- Couples two vertical tubes end to end under a drone's arm. The upper is fixed; the lower carries a spray nozzle.
- Both tubes: 20.64 outside, 2 mm apart at their ends, with walls of 1.5 above and 3.3 below.
- The nozzle screws onto the lower tube and stops at any angle, yet must point inboard. The joint has to let it be turned and fixed, and taken off again.
- An 8 mm hose runs through both tubes unbroken, so nothing may enter the bore.
- Hanging load: about 0.1 kg, shaken at 93 Hz.
- Wet with crop chemicals all day.
- Quantity: 360 a year.

Turning, fixing and releasing the lower tube, with nothing in the bore, calls for a slit clamp round the outside.

It is 24 long. With the 2 mm gap in the middle, each tube is gripped over 11 mm. The bore is 20.8, so the tubes slide in with 0.16 of play, and the 3.2 slit has ample room to close that.

Two M3 screws stand 14 apart, one over each tube, so each grips its own end. The near side of the jaw has clearance holes and the far side is threaded: 6.4 mm of thread, twice the screw's diameter, and no loose nuts to drop in a field.

The ring wall is 2.6, thin enough to bend closed. Where ring meets jaw the 3.3 radius suits a small cutter and leaves a flat for the screw heads.

At 360 a year it is milled from 6061 in two set-ups, drilled in a jig, tumbled and anodised.

CAD program (build123d, mm):

```python
"""Drop clamp."""

from collections import namedtuple
from math import radians, tan
from build123d import *

LEAD_IN = 0.5
SLIT = 3.2
SMALL_R = 3.3
CLEAR = {2: 2.4, 3: 3.4, 4: 4.5, 5: 5.5, 6: 6.6}
PITCH = {2: 0.4, 3: 0.5, 4: 0.7, 5: 0.8, 6: 1, 8: 1.25, 10: 1.5, 12: 1.75}
CORE = {2: 1.6, 3: 2.5, 4: 3.3, 5: 4.2, 6: 5, 8: 6.8, 10: 8.5, 12: 10.2}
DROP_CLAMP_D, DROP_CLAMP_L, DROP_CLAMP_BORE, DROP_JAW, DROP_JAW_W, DROP_BOLT, DROP_BOLT_PITCH = 26, 24, 20.8, 23, 16, 18.5, 14
X = Vector(1, 0, 0)
Z = Vector(0, 0, 1)
CUT = Mode.SUBTRACT
Bore = namedtuple("Bore", "at along d depth tap tap_depth ream countersink pitch", defaults=(0, 0, 0, 0, 0))


def at(origin, z=Z, x=None):
    return Plane(origin, x_dir=x, z_dir=z).location


def boss(a, b, d, mode=Mode.ADD, end_d=None):
    """A round from a to b; with end_d, a cone."""
    axis, on_end = Vector(b) - Vector(a), (Align.CENTER, Align.CENTER, Align.MIN)
    with Locations(at(a, axis)):
        if end_d is None:
            Cylinder(d / 2, axis.length, align=on_end, mode=mode)
        else:
            Cone(d / 2, end_d / 2, axis.length, align=on_end, mode=mode)


def stack(*steps, centre=(0, 0), mode=Mode.ADD):
    """Upright rounds, each (z0, z1, d) or (z0, z1, d0, d1)."""
    for z0, z1, d, *end in steps:
        boss((*centre, z0), (*centre, z1), d, mode, *end)


def pad(xs, ys, zs, r=0, mode=Mode.ADD):
    """A block between two x, two y and two z, with its upright edges rounded."""
    with BuildSketch(Plane.XY.offset(zs[0]), mode=Mode.PRIVATE) as plan:
        patch(xs, ys, r)
    extrude(Plane.XY.offset(zs[0]) * plan.sketch_local, amount=zs[1] - zs[0], dir=Z, mode=mode)


def patch(xs, ys, r=0, mode=Mode.ADD):
    with Locations((sum(xs) / 2, sum(ys) / 2)):
        size = abs(xs[1] - xs[0]), abs(ys[1] - ys[0])
        RectangleRounded(*size, r, mode=mode) if r else Rectangle(*size, mode=mode)


def both(size):
    return (-size, size)


def corners(sketch, inside):
    """The inside or the outside corners of a sketch."""
    face, found = sketch.faces()[0], []
    for vertex in sketch.vertices():
        here = Vector(vertex)
        a, b = [e % end * (1 - 2 * end) for e in face.edges() for end in (0, 1) if (e @ end - here).length < 1e-4]
        if (a + b).length > 0.1 and face.is_inside(here + (a + b).normalized() * 0.1) != inside:
            found.append(vertex)
    return found


def raise_from(sketch, z0, z1, mode=Mode.ADD):
    extrude(Plane.XY.offset(z0) * sketch, amount=z1 - z0, dir=Z, mode=mode)


def tapped_through(where, along, size, depth):
    return Bore(where, along, CORE[size], round(depth + 4 * PITCH[size], 1), size, round(depth + 2.2 * PITCH[size], 1))


def drill(holes):
    """Cuts each hole with its drill's point; a thread is drawn at its major diameter."""
    for hole in holes:
        r, point = (hole.ream or hole.d) / 2, hole.d / 2 / tan(radians(59))
        wall = [(hole.tap / 2, -0.01), (hole.tap / 2, hole.tap_depth), (r, hole.tap_depth)] if hole.tap else [(r, -0.01)]
        if hole.countersink:
            wall = [(hole.countersink / 2, -0.01), (r, hole.countersink / 2 - r)]
        half = Face(Wire.make_polygon([(x, 0, z) for x, z in ((0, -0.01), *wall, (r, hole.depth), (0, hole.depth + point))]))
        add(at(hole.at, hole.along) * Solid.revolve(half, 360, Axis.Z), mode=CUT)


def seat(d, z0, z1):
    """A through bore with a lead-in at each end."""
    stack((z0, z1, d), (z0, z0 + LEAD_IN, d + 2 * LEAD_IN, d), (z1 - LEAD_IN, z1, d, d + 2 * LEAD_IN), mode=CUT)


def slit_screw(z, half_width, y, size):
    """Clearance through the near lug and a thread in the far one."""
    return [Bore((half_width, y, z), -X, CLEAR[size], half_width - SLIT / 2 + 0.5), tapped_through((-SLIT / 2, y, z), -X, size, half_width - SLIT / 2)]


DROP_CLAMP_HOLES = [hole for z in both(DROP_BOLT_PITCH / 2) for hole in slit_screw(z, DROP_JAW_W / 2, DROP_BOLT, 3)]


def drop_clamp_plan():
    with BuildSketch() as plan:
        Circle(DROP_CLAMP_D / 2)
        patch(both(DROP_JAW_W / 2), (0, DROP_JAW))
        fillet(corners(plan, True), SMALL_R)
        fillet(corners(plan, False), 1)
    return plan.sketch


with BuildPart() as clamp:
    raise_from(drop_clamp_plan(), *both(DROP_CLAMP_L / 2))
    seat(DROP_CLAMP_BORE, *both(DROP_CLAMP_L / 2))
    pad(both(SLIT / 2), (0, DROP_JAW), both(DROP_CLAMP_L), mode=CUT)
    drill(DROP_CLAMP_HOLES)

result = clamp.part
```
